This is the fixed body of an open outrunner motor for an aircraft. Heights are from the plate it stands on. Four M4 × 10 screws come up through that 3 mm plate on a 30 × 30 mm square. Two bearings, 6 × 15 × 5 mm, occupy 5 to 10 and 37 to 42 mm. The lower one takes up to 50 N of upward thrust; the upper one must slide on a wave washer, 0.8 mm high when fitted, beneath it. A screw and 9 mm washer under the lower bearing are fitted from below. The stator, 19 mm bore and 18 mm high, is bonded on from 23 mm up and reacts 1.25 N m; its coils hang down to 17.5 mm. Three leads leave to one side in a sleeve 13 × 5 mm, centred at 10.5 mm. The bell, 52 mm across, turns from 16.5 mm upward. Cooling air must get in. The run is 2,400 a year.

Both bearing seats and the stator's seat must share one axis, so the base is turned from 6061-T6 bar, with slots and threads milled afterwards, then anodised with both bearing seats plugged. A 10 µm film would close each seat by about 10 µm, and the upper ring could stick.

A central post carries everything. The lower bearing is pressed in from below to a 14.99 mm seat, and thrust lifts it against the shoulder where the bore narrows to 13 mm. The upper seat is 15.01 mm, so that ring slides, and is 0.8 mm deeper than the bearing for the washer. The wall round it is 2 mm. The stator sits on a 21 mm shoulder and an 18.95 mm neck, which leaves a thin film for adhesive.

The floor is 50 mm across and 6 mm thick, enough for the M4 threads. A skirt rises to 15 mm, 1.5 mm short of the turning bell. Sixteen slots, 6 mm wide, let air in through it. On one side three run together into a gap about 21 mm wide for the leads. Eight 7 mm holes take weight out of the floor.

CAD program (FreeCAD, mm):

```python
"""Motor base."""

import FreeCAD as App
import Part
from FreeCAD import Vector

MOTOR_BOLTS = 30  # four M4 on 30 x 30
BASE_D, BASE_T, SKIRT_D, SKIRT_BORE, SKIRT_TOP = 50, 6, 46, 40, 15
SKIRT_SLOTS, SKIRT_SLOT_W, SKIRT_FLOOR = 16, 6, 6.5
BASE_VENTS, BASE_VENT, BASE_VENT_R = 8, 7, 15
POST_SHOULDER_D, STATOR_BORE, BASE_TOP, BASE_BORE = 21, 19, 42, 13
BEARING_D = 15
BEARING_W = 5
BEARING_LOW = 5
BEARING_SEAT, FLOATING_SEAT = BEARING_D - 0.01, BEARING_D + 0.01  # K7 below, where the thrust is taken; H7 above, where the ring slides
PRELOAD_GAP = 0.8
STATOR_Z = 23
ORIGIN, Z = Vector(0, 0, 0), Vector(0, 0, 1)


def corners(x, y):
    return [(x, y), (-x, y), (-x, -y), (x, -y)]


def square(side):
    return corners(side / 2, side / 2)


def turned(profile):
    """A solid of revolution about z through (radius, z)."""
    points = [Vector(r, 0, z) for r, z in profile]
    face = Part.Face(Part.makePolygon(points + points[:1]))
    return face.revolve(ORIGIN, Z, 360)


seat, slide, bore, neck = BEARING_SEAT / 2, FLOATING_SEAT / 2, BASE_BORE / 2, STATOR_BORE / 2 - 0.025
low, high = BEARING_LOW + BEARING_W, BASE_TOP - BEARING_W - PRELOAD_GAP
body = turned([(seat + 0.4, 0), (BASE_D / 2 - 0.4, 0), (BASE_D / 2, 0.4), (BASE_D / 2, BASE_T), (SKIRT_D / 2, BASE_T), (SKIRT_D / 2, SKIRT_TOP), (POST_SHOULDER_D / 2, SKIRT_TOP),
               (POST_SHOULDER_D / 2, STATOR_Z), (neck, STATOR_Z), (neck, BASE_TOP - 0.4), (neck - 0.4, BASE_TOP), (slide + 0.4, BASE_TOP), (slide, BASE_TOP - 0.4),
               (slide, high), (bore, high), (bore, low), (seat, low), (seat, 0.4)])

floor = Vector(0, 0, BASE_T)
ring = Part.makeCylinder(SKIRT_BORE / 2, SKIRT_TOP, floor).cut(Part.makeCylinder(POST_SHOULDER_D / 2, SKIRT_TOP, floor))
base = body.cut(ring)

# Cooling slots in the skirt; the three toward +x run together as the leads' way out
slot = Part.makeBox(10, SKIRT_SLOT_W, SKIRT_TOP, Vector(SKIRT_D / 2 - 5, -SKIRT_SLOT_W / 2, SKIRT_FLOOR))
for i in range(SKIRT_SLOTS):
    base = base.cut(slot.rotated(ORIGIN, Z, i * 360 / SKIRT_SLOTS))
base = base.cut(Part.makeBox(10, 3 * SKIRT_SLOT_W, SKIRT_TOP, Vector(SKIRT_D / 2 - 5, -3 * SKIRT_SLOT_W / 2, SKIRT_FLOOR)))

vent = Part.makeCylinder(BASE_VENT / 2, BASE_T, Vector(BASE_VENT_R, 0, 0))
for i in range(BASE_VENTS):
    base = base.cut(vent.rotated(ORIGIN, Z, (i + 0.5) * 360 / BASE_VENTS))
for x, y in square(MOTOR_BOLTS):
    base = base.cut(Part.makeCylinder(4 / 2, SKIRT_TOP, Vector(x, y, 0)))  # M4

result = base.removeSplitter()
Part.show(result)
```
